We need the right-hand upright of a small gantry, 200 a year. Measure x outward from its inner face, y rearward from its mid-depth, z up from its foot.

The base side lies against the inner face: M6 threads at y ±26, z 20 and 70, and 6 mm dowels at y ±26, z 45. The beam's end also meets that face: M5 threads at (y, z) 6.5/425, 29.5/425 and 29.5/485, and 4 mm dowels at y -1 and 33, z 418. All dowels stand out 5 mm. The beam's rear is at y 41.5 and its top at z 497. A front cover bears at y -41.5, with M4 screws at x 12, z 436 and 474. A 4 mm cap closes the top flush with the beam, with M3 screws at x 12.5, y ±38.

An M4 belt-tension screw at y -11, z 440 is turned from outside. At its peak the drive pushes sideways with 190 N at that height, half of it on each upright. Gantry squareness must survive dismantling.

Cover and beam fix the depth at 83 mm, and the cap leaves a height of 493. The section is constant, so it is a hollow 6063 extrusion, sawn and drilled, 25 mm wide.

The inner wall is 5 mm, as long as the dowels stand out. The screws clamp that wall alone, and their heads go in through larger holes in the 4 mm outer wall, so tightening can't crush the tube. The tension screw is reached the same way. Front and rear walls are 6 mm, enough for the M3 cap threads in their ends.

Sideways, 95 N x 370 mm gives 35 N m at the upper base screws. With the holes taken out, that is about 7 MPa.

Of each dowel pair, one enters a reamed hole and the other a slot 1 mm longer than the pin, pointing at the hole. This fixes position and angle without demanding an exact pitch. The holes and slots are made in one set-up. The sawn foot gets a 0.3 mm edge break.

The model, in FreeCAD:

```python
"""Right column."""

import FreeCAD as App
import Part
from FreeCAD import Vector
from math import radians, tan

UP, RIGHT, FRONT = Vector(0, 0, 1), Vector(1, 0, 0), Vector(0, -1, 0)
PITCH = {3: 0.5, 4: 0.7, 5: 0.8, 6: 1, 8: 1.25, 10: 1.5}
TAP_DRILL = {3: 2.5, 4: 3.3, 5: 4.2, 6: 5, 8: 6.8, 10: 8.5}
CLEARANCE = {3: 3.4, 4: 4.5, 5: 5.5, 6: 6.6, 8: 9}
COUNTERBORE = {3: 6, 4: 8, 5: 9.5, 6: 11}
drill_point = 140
dowel_float = 0.5
edge_break = 0.3  # on the sawn foot


def grid(xs, ys, zs):
    return [Vector(x, y, z) for x in xs for y in ys for z in zs]


def pair(half, middle=0):
    return (middle - half, middle + half)


base_w = 636
base_z = 55
belt_off = -30
idler_u = 297.5
pull_z = 5.5
pull_wall = 20.5
column_w, column_d, column_front, column_walls, column_cap_t = 25, 83, 614, (5, 4, 6), 4
column_y = column_front + column_d / 2
beam_z = 510
beam_h = 84
beam_web_y = 650
beam_top = beam_z + beam_h / 2
beam_ports = [(12, -30), (35, -30), (35, 30)]  # end screws
beam_cover_len = 674
beam_cover_t = 6
x_rail_z = 15
column_at = Vector(base_w / 2, column_y, base_z)
column_cap_at = Vector((base_w + column_w) / 2, column_y, beam_top)
beam_at = Vector(0, beam_web_y, beam_z)
beam_cover_at = Vector(0, column_front, beam_z)
idler_at = beam_at + Vector(idler_u, 0, x_rail_z + belt_off)


def places(origin, points):
    """These points of the piece at origin, as seen from the column."""
    return [origin + p - column_at for p in points]


# diameter, length, and the points under the heads
x_pull_screws = (4, 12, places(idler_at, [Vector(pull_wall + column_walls[0], -pull_z, 0)]))
column_screws = (6, 12, places(column_at, grid([column_walls[0]], pair(26), (20, 70))))
beam_screws = (5, 16, places(beam_at, [Vector(base_w / 2 + column_walls[0], y, z) for y, z in beam_ports]))
# diameter, and the points on the joint face
column_dowels = (6, places(column_at, grid([0], pair(26), [45])))  # they keep the gantry square
beam_dowels = (4, places(beam_at, grid([base_w / 2], (4.5, 38.5), [-37])))
column_cap_screws = (3, 10, places(column_cap_at, grid([0], pair((column_d - column_walls[2]) / 2 - 0.5), [0])))
beam_cover_screws = (4, 12, places(beam_cover_at, grid([beam_cover_len / 2 - 7], [-beam_cover_t], pair(19))))


def bores(points, d, span, way=RIGHT):
    """Plain holes along way through each point."""
    return [Part.makeCylinder(d / 2, span[1] - span[0], p + way * span[0], way) for p in points]


def tapped(pattern, way):
    """Blind tapped holes for these screws, with the thread two pitches past the tip and the drill two more."""
    d, length, points = pattern
    thread, r = length + 2 * PITCH[d], TAP_DRILL[d] / 2
    drilled = thread + 2 * PITCH[d]
    down = way * -1
    holes = []
    for p in points:
        hole = Part.makeCylinder(d / 2, thread, p, down)
        drill = Part.makeCylinder(r, drilled, p, down)
        tip = Part.makeCone(r, 0, r / tan(radians(drill_point / 2)), p + down * drilled, down)
        holes.append(hole.multiFuse([drill, tip]).removeSplitter())
    return holes


def dowel_slot_and_hole(pattern, depth):
    """Where a piece slips over a pair of dowels: a reamed hole places it, and a slot as wide as the pin, which points at that hole, keeps it from turning."""
    d, (first, second) = pattern
    r, f = d / 2, dowel_float
    a, b = first + Vector(0, -f, -r), first + Vector(0, f, -r)
    c, e = first + Vector(0, f, r), first + Vector(0, -f, r)
    outline = Part.Wire([
        Part.LineSegment(a, b).toShape(),
        Part.Arc(b, first + Vector(0, f + r, 0), c).toShape(),
        Part.LineSegment(c, e).toShape(),
        Part.Arc(e, first + Vector(0, -f - r, 0), a).toShape(),
    ])
    slot = Part.Face(outline).extrude(RIGHT * depth)
    return [slot] + bores([second], d, (0, depth))


inner, outer, ends = column_walls
half = column_d / 2
column_h = beam_top - column_cap_t - base_z


def ribs(u, way):
    return [p for y in (-way * 24, way * 24) for p in ((u, y - way), (u - way * 0.7, y), (u, y + way))]


section = [(0, -half), (column_w, -half), *ribs(column_w, 1), (column_w, half), (0, half), *ribs(0, -1)]
corners = [Vector(x, y, 0) for x, y in section]
column = Part.Face(Part.makePolygon(corners + corners[:1])).extrude(UP * column_h)
column = column.makeFillet(1.5, [
    e for e in column.Edges
    if e.CenterOfMass.x > column_w - 0.01 and abs(e.CenterOfMass.y) > half - 0.01
])

hollow = Part.makeBox(column_w - inner - outer, column_d - 2 * ends, column_h + 2, Vector(inner, ends - half, -1))
hollow = hollow.makeFillet(1, [e for e in hollow.Edges if e.BoundBox.ZLength > 1])
column = column.cut(hollow)

# the sawn foot is deburred by hand
column = column.makeChamfer(edge_break, [e for e in column.Edges if e.CenterOfMass.z < 0.01])

holes = []
# the last is the screw that tensions the belt
for d, length, points in (column_screws, beam_screws, x_pull_screws):
    holes += bores(points, CLEARANCE[d], (-length, 0))
    holes += bores(points, COUNTERBORE[d], (column_w - inner - outer - 1, column_w))
for pattern in (column_dowels, beam_dowels):
    holes += dowel_slot_and_hole(pattern, inner)
holes += tapped(column_cap_screws, UP)
d, length, points = beam_cover_screws
holes += bores(points, d, (-length - 1, 0), FRONT)  # tapped through

result = column.cut(holes).removeSplitter()
Part.show(result)
```
